Cover for a small indoor hire robot, 300 a year. Datum: floor, centre line, deck centre; x left, y rearward, in mm.

- Rests on two plates at z = 93.6, y = -33.5 and 43.5, each with M2.5 threads at x = -8.5 and 22.5 and a 4 mm locating hole at x = 0.
- Clears wheels reaching x = ±55.6, y = -14 to 46, z = 60.
- Leaves the edges of a board (x ±27, y ±42.5, z 68 to 70) within reach.
- Holds five ultrasonic modules (10 mm square board, 0.8 thick; horn 7 across, 5 long): one ahead, two at the front corners, two facing the floor 40 or more ahead of y = -26. One spare place each side.
- Guides their flat cables.
- Left side: switch, 27 x 11 x 13.5, screws 18 apart.
- Stows plugs of 10.2 x 5.2 and 10.8 x 4.4, reached from below.
- 100 N palm on the roof; 50 °C storage; warm electronics inside.
- Within 150 x 185 x 130 high.

So many holders in one cover, at 300 a year, point to filament printing; a mould would need slides for most of them. PETG keeps its shape at 50 °C, where PLA is close to softening.

It prints roof down, with supports in and under the nose, and under the roof's curved edges, sills, clips, the modules' collars and the switch's rim. Walls are 2 mm, but only 0.8 mm is left in the nose's underside where the front module's board turns. The inside clears the wheels by 4.4 mm. Four bosses stand on the plates, with a 3.5 mm pilot into each. Two ribs join the bosses' lines between the roof vents. If they share a 60 mm palm's load they see about 22 MPa; one alone would see 43, so the press needs a test.

Each module enters a square opening and turns 45 degrees behind four lugs, with its horn 0.4 mm below the surface. The floor-facing pair sits at y = -72. Windows from z = 50 to 77 open onto the board. Barbed fingers hold the plugs behind the front skirt and bend along the layers. A rim locates the switch, and sloped eyes carry the cables.

The model, in build123d:

```python
"""Shell."""

import math
from functools import cache
from build123d import *

DOWN = (Align.CENTER, Align.CENTER, Align.MAX)
TYRE_D = 60
AXLE_Z = TYRE_D / 2
DECK_T = 1.5
DECK_GAP = 23
UPPER_DECK_Z = AXLE_Z + DECK_GAP / 2
DECK_TOP = UPPER_DECK_Z + DECK_T
POST_Y = 38.5
POST_M = 2.5
LOWER_POST_L = 25
UPPER_POST_L = 20
XT_W = 10.2
XT_H = 5.2
XH_PITCH = 2.5
XH_W = 9.9
XH_H = 6
XH_WALL = 0.8
BALANCE_W = XH_W + XH_PITCH - 2 * XH_WALL
BALANCE_H = XH_H - 2 * XH_WALL
BOARD_T = 1.6
BOARD_Z = DECK_TOP + LOWER_POST_L
BOARD_TOP = BOARD_Z + BOARD_T
POST_TOP = BOARD_TOP + UPPER_POST_L
SHELL_W, SHELL_FRONT, SHELL_REAR, SKIRT_Z, ROOF_Z, WALL = 124, -62, 73, 23, 113, 2
BROW_R, TAIL_R, SHOULDER_R = 35, 22, 17
NOSE_W, NOSE_FRONT, NOSE_TOP, NOSE_R, NOSE_SLOPE, NOSE_BLEND = 45, -93, 110, 10, 15, 4
SILL_Z, LINTEL_Z, END_WINDOW_W, SIDE_WINDOW_L, SIDE_WINDOW_Y = 50, 77, 64, 55, 9
WINDOW_Z = (SILL_Z + LINTEL_Z) / 2
CHIN_Z = LINTEL_Z + 1
VENT_D, VENT_PITCH, VENT_COLUMNS, VENT_ROWS, VENT_Y = 4, 10, 9, 6, 11
SPOT_FACE_D, SPOT_FACE_DEPTH = 5.6, 1.2
ROOF_HOLE_XS, ROOF_HOLE_Y = (-8.5, 22.5), 5
ROOF_HOLES = [(x, ROOF_HOLE_Y + end * POST_Y) for x in ROOF_HOLE_XS for end in (-1, 1)]
BRACKET_T = 4
BRACKET_TOP = POST_TOP + BRACKET_T
BOSS_D, PILOT_D, PILOT_L, PILOT_STEM, LEAD_IN = 7, 3.5, 3, 5, 0.4  # bosses that stand on the brackets, and a pilot into each
RIB_XS, RIB_T, RIB_H = (-VENT_PITCH / 2, 2.5 * VENT_PITCH), 2, 6  # ribs under the roof, between the vents
PRINTED_PLAY = 0.5  # of a screw in a printed hole
GUIDE_Z, GUIDE_X, SIDE_GUIDE_Z, SIDE_GUIDE_YS = 82, 30, 91, (-24, -6)  # eyes for the flat cables
GUIDE_L, GUIDE_SLOT, GUIDE_LIFT, GUIDE_WALL = 4, (6, 3), 0.8, 1.6
CLIP_X, CLIP_Z, CLIP_W, CLIP_L, CLIP_T, CLIP_BARB, CLIP_PLAY = 39, 33, 6, 9, 1.2, 0.5, 0.1  # clips for the pack's plugs, behind the front skirt
HORN_L = 5
HORN_SINK = 0.4
SONAR_SIZE = 10
SONAR_T = 0.8
SOCKET_D, SOCKET_DEPTH = 7.4, HORN_L + HORN_SINK
RELIEF_D, RELIEF_FROM = 9, 1.4  # the bore widens behind the wall's face, clear of the horn's gate mark
COLLAR_D, LOCK_D, LOCK_TURN, LOCK_PLAY, LOCK_T, CABLE_WAY = 18, 14.7, 45, 0.2, 1.4, 5.5  # an eighth of a turn puts the board's corners behind four lugs
COLLAR_DEPTH = SOCKET_DEPTH + SONAR_T + LOCK_PLAY + LOCK_T
NOSE_SONAR_Z, CORNER_SONAR_Z, SIDE_SOCKET_Y, CHIN_SONAR_AT = 93, 76, 49, (10, -72)
SWITCH_Y = -31
SWITCH_Z = 71
SWITCH_L = 27
SWITCH_W = 11
SWITCH_SCREW_PITCH = 18
SWITCH_M = 2
KNOB = 5
SWITCH_TRAVEL = 4
NEST_DEPTH, NEST_WALL = 6, 1.6  # the pocket that seats it in the shell


def tan(degrees):
    return math.tan(math.radians(degrees))


def polar(radius, angle):
    """The point at an angle in radians."""
    return radius * math.cos(angle), radius * math.sin(angle)


def chin_z(y):
    """Height of the nose's sloping underside."""
    return CHIN_Z + (SHELL_FRONT - y) * tan(NOSE_SLOPE)


SWITCH = Plane((SHELL_W / 2 - WALL, SWITCH_Y, SWITCH_Z), (0, 0, 1), (1, 0, 0)).location
CLIPS = [Plane((side * CLIP_X, SHELL_FRONT + WALL, CLIP_Z), (1, 0, 0), (0, 1, 0)) for side in (1, -1)]
GUIDES = [*[Plane((side * GUIDE_X, SHELL_FRONT + WALL, GUIDE_Z), (-1, 0, 0), (0, 1, 0)) for side in (-1, 1)],
          *[Plane((SHELL_W / 2 - WALL, y, SIDE_GUIDE_Z), (0, -1, 0), (-1, 0, 0)) for y in SIDE_GUIDE_YS]]
CORNER_IN = SHOULDER_R * (1 - math.sqrt(0.5))
AHEAD_SONARS = [Plane((0, NOSE_FRONT, NOSE_SONAR_Z), (1, 0, 0), (0, -1, 0)),
                *[Plane((side * (SHELL_W / 2 - CORNER_IN), SHELL_FRONT + CORNER_IN, CORNER_SONAR_Z), (1, side, 0), (side, -1, 0)) for side in (1, -1)]]
CHIN_SONARS = [Plane((side * CHIN_SONAR_AT[0], CHIN_SONAR_AT[1], chin_z(CHIN_SONAR_AT[1])), (-1, 0, 0), (0, -tan(NOSE_SLOPE), -1))
               for side in (1, -1)]
SONARS = AHEAD_SONARS + CHIN_SONARS
SIDE_SOCKETS = [Plane((side * SHELL_W / 2, SIDE_SOCKET_Y, WINDOW_Z), (0, side, 0), (side, 0, 0)) for side in (1, -1)]


def cabin(inset):
    """The rounded box, less an inset at the walls and the roof; its open bottom runs down by as much."""
    with BuildPart() as box:
        with BuildSketch(Plane.YZ) as side:
            with Locations((SHELL_FRONT + inset, SKIRT_Z - inset)):
                Rectangle(SHELL_REAR - SHELL_FRONT - 2 * inset, ROOF_Z - SKIRT_Z, align=Align.MIN)
            fillet(side.vertices().group_by(Axis.Y)[-1].sort_by(Axis.X)[0], BROW_R - inset)
            fillet(side.vertices().group_by(Axis.Y)[-1].sort_by(Axis.X)[-1], TAIL_R - inset)
        extrude(amount=SHELL_W / 2 - inset, both=True)
        fillet(box.faces().filter_by(Plane.YZ).edges().filter_by(lambda e: e.center().Z > SKIRT_Z + 1), SHOULDER_R - inset)
    return box.part


def nose(inset):
    """The nose, run on into the cabin."""
    front, root = NOSE_FRONT + inset, SHELL_FRONT + BROW_R - WALL
    with BuildPart() as block:
        with BuildSketch(Plane.YZ):
            Polygon((front, chin_z(front) + inset), (root, chin_z(root) + inset), (root, NOSE_TOP - inset), (front, NOSE_TOP - inset), align=None)
        extrude(amount=NOSE_W / 2 - inset, both=True)
        fillet(block.edges().filter_by(lambda e: e.center().Y < root - 1 and e.center().Z > chin_z(front) + WALL + 1), NOSE_R - inset)
    return block.part


def sonar_socket():
    """The room for a sonar module, in from the shell's face at z = 0: the horn's bore, the board's way in, and its turn behind the lugs."""
    square, bore, relief = SONAR_SIZE + PRINTED_PLAY, SOCKET_D / 2, RELIEF_D / 2
    with BuildPart() as room:
        with BuildSketch(Plane.XZ):
            Polygon((0, 0), (0, -SOCKET_DEPTH), (relief, -SOCKET_DEPTH), (relief, bore - relief - RELIEF_FROM), (bore, -RELIEF_FROM), (bore, -LEAD_IN), (bore + LEAD_IN, 0), align=None)
        revolve()
        with BuildSketch(Plane.XY.offset(-SOCKET_DEPTH)):
            Rectangle(square, square)
            with PolarLocations(0, 4):
                Polygon((0, 0), (LOCK_D, 0), polar(LOCK_D, math.radians(LOCK_TURN)), align=None)
            Circle(LOCK_D / 2, mode=Mode.INTERSECT)
        extrude(amount=-SONAR_T - LOCK_PLAY)
        with BuildSketch(Plane.XY.offset(-SOCKET_DEPTH)):
            Rectangle(square, square, rotation=LOCK_TURN)
            Circle(LOCK_D / 2, mode=Mode.INTERSECT)
            Rectangle(CABLE_WAY, COLLAR_D / 2 + LEAD_IN, align=(Align.CENTER, Align.MIN))
        extrude(amount=SOCKET_DEPTH - COLLAR_DEPTH - WALL)
    return room.part


def cable_guide():
    """An eye on a wall at z = 0; the flat cables run along x, and its upper side slopes to print."""
    high, deep = GUIDE_SLOT[0] / 2 + GUIDE_WALL, GUIDE_LIFT + GUIDE_SLOT[1] + GUIDE_WALL
    with BuildPart() as guide:
        with BuildSketch(Plane.YZ):
            Polygon((-high, 0), (high + deep, 0), (high, deep), (-high, deep), align=None)
            with Locations((0, GUIDE_LIFT)):
                Rectangle(*GUIDE_SLOT, align=(Align.CENTER, Align.MIN), mode=Mode.SUBTRACT)
        extrude(amount=GUIDE_L / 2, both=True)
    return guide.part


def plug_clip(width, height):
    """Two barbed fingers and a rest between them, on a wall at z = 0; the fingers bend along the printed layers."""
    jaw, catch = width / 2 + CLIP_PLAY, CLIP_L + CLIP_PLAY
    with BuildPart() as clip:
        with BuildSketch(Plane.YZ):
            Polygon((jaw, 0), (jaw + CLIP_T, 0), (jaw + CLIP_T, catch + 4 * CLIP_BARB), (jaw + CLIP_PLAY, catch + 4 * CLIP_BARB),
                    (jaw - CLIP_BARB, catch + 1.5 * CLIP_BARB), (jaw - CLIP_BARB, catch + CLIP_BARB / 2), (jaw, catch - CLIP_BARB / 2), align=None)
            mirror(about=Plane.YZ)
            Rectangle(width / 2, CLIP_L - height, align=(Align.CENTER, Align.MIN))
        extrude(amount=CLIP_W / 2, both=True)
    return clip.part


def switch_nest():
    """A rim round the switch's body, in the switch's frame."""
    room = SWITCH_L + PRINTED_PLAY, SWITCH_W + PRINTED_PLAY
    with BuildPart() as nest:
        Box(*(size + 2 * NEST_WALL for size in room), NEST_DEPTH, align=DOWN)
        Box(*room, NEST_DEPTH, align=DOWN, mode=Mode.SUBTRACT)
        chamfer(nest.faces().sort_by(Axis.Z)[0].inner_wires()[0].edges(), LEAD_IN)
    return nest.part


def bracket_seat():
    """Two bosses that stand on a bracket at z = 0, and the pilot that enters it."""
    with BuildPart() as seat:
        with BuildSketch():
            with Locations(*[(x, 0) for x in ROOF_HOLE_XS]):
                Circle(BOSS_D / 2)
            with Locations((ROOF_HOLE_XS[0] / 2, 0)):
                SlotCenterToCenter(-ROOF_HOLE_XS[0], PILOT_STEM)
        extrude(amount=ROOF_Z - BRACKET_TOP)
        Cylinder(PILOT_D / 2, PILOT_L, align=DOWN)
        chamfer(seat.edges().group_by(Axis.Z)[0], 2 * LEAD_IN)
    return seat.part


@cache
def make_shell():
    sockets = SONARS + SIDE_SOCKETS
    with BuildPart() as shell:
        add(cabin(0))
        add(nose(0))
        root = shell.edges(Select.NEW).filter_by(lambda e: e.center().Z > CHIN_Z + 1)
        fillet(root, NOSE_BLEND)
        # the hollow, less the bosses that stand on the brackets, the ribs between them, the sonars' collars and the cables' guides
        with BuildPart(mode=Mode.SUBTRACT):
            add(cabin(WALL))
            add(nose(WALL))
            with Locations(*[(0, ROOF_HOLE_Y + y, BRACKET_TOP) for y in (-POST_Y, POST_Y)]):
                add(bracket_seat(), mode=Mode.SUBTRACT)
            with Locations(*[(x, ROOF_HOLE_Y, ROOF_Z) for x in RIB_XS]):
                Box(RIB_T, 2 * POST_Y, WALL + RIB_H, align=DOWN, mode=Mode.SUBTRACT)
            with Locations(*sockets):
                Cylinder(COLLAR_D / 2, COLLAR_DEPTH, align=DOWN, mode=Mode.SUBTRACT)
            with Locations(*GUIDES):
                add(cable_guide(), mode=Mode.SUBTRACT)
        # the switch's pocket, and clips for the power coupling and the balance plug
        with Locations(SWITCH):
            add(switch_nest())
        for place, plug in zip(CLIPS, ((XT_W, XT_H), (BALANCE_W, BALANCE_H))):
            with Locations(place):
                add(plug_clip(*plug))
        # windows
        with BuildSketch(Plane.XZ):
            with Locations((0, WINDOW_Z)):
                Rectangle(END_WINDOW_W, LINTEL_Z - SILL_Z)
        extrude(amount=-NOSE_FRONT, both=True, mode=Mode.SUBTRACT)
        with BuildSketch(Plane.YZ):
            with Locations((SIDE_WINDOW_Y, WINDOW_Z)):
                Rectangle(SIDE_WINDOW_L, LINTEL_Z - SILL_Z)
        extrude(amount=SHELL_W, both=True, mode=Mode.SUBTRACT)
        # screw holes, the front ones spot-faced in the brow
        with Locations(*[(x, y, ROOF_Z) for x, y in ROOF_HOLES]):
            Hole((POST_M + PRINTED_PLAY) / 2, ROOF_Z - BRACKET_TOP)
        with Locations(*[(x, y, ROOF_Z) for x, y in ROOF_HOLES if y < 0]):
            Hole(SPOT_FACE_D / 2, SPOT_FACE_DEPTH)
        # roof vents
        with BuildSketch(Plane.XY.offset(ROOF_Z)):
            with Locations((0, VENT_Y)), GridLocations(VENT_PITCH, VENT_PITCH, VENT_COLUMNS, VENT_ROWS):
                Circle(VENT_D / 2)
        extrude(amount=-2 * WALL, mode=Mode.SUBTRACT)
        # sonar sockets
        with Locations(*sockets):
            add(sonar_socket(), mode=Mode.SUBTRACT)
        # slot and screw holes of the switch
        with BuildSketch(Plane(SWITCH)):
            Rectangle(KNOB + SWITCH_TRAVEL + 3 * PRINTED_PLAY, KNOB + 2 * PRINTED_PLAY)
            with GridLocations(SWITCH_SCREW_PITCH, 0, 2, 1):
                Circle((SWITCH_M + PRINTED_PLAY) / 2)
        extrude(amount=WALL, mode=Mode.SUBTRACT)
    return shell.part


result = make_shell()
```
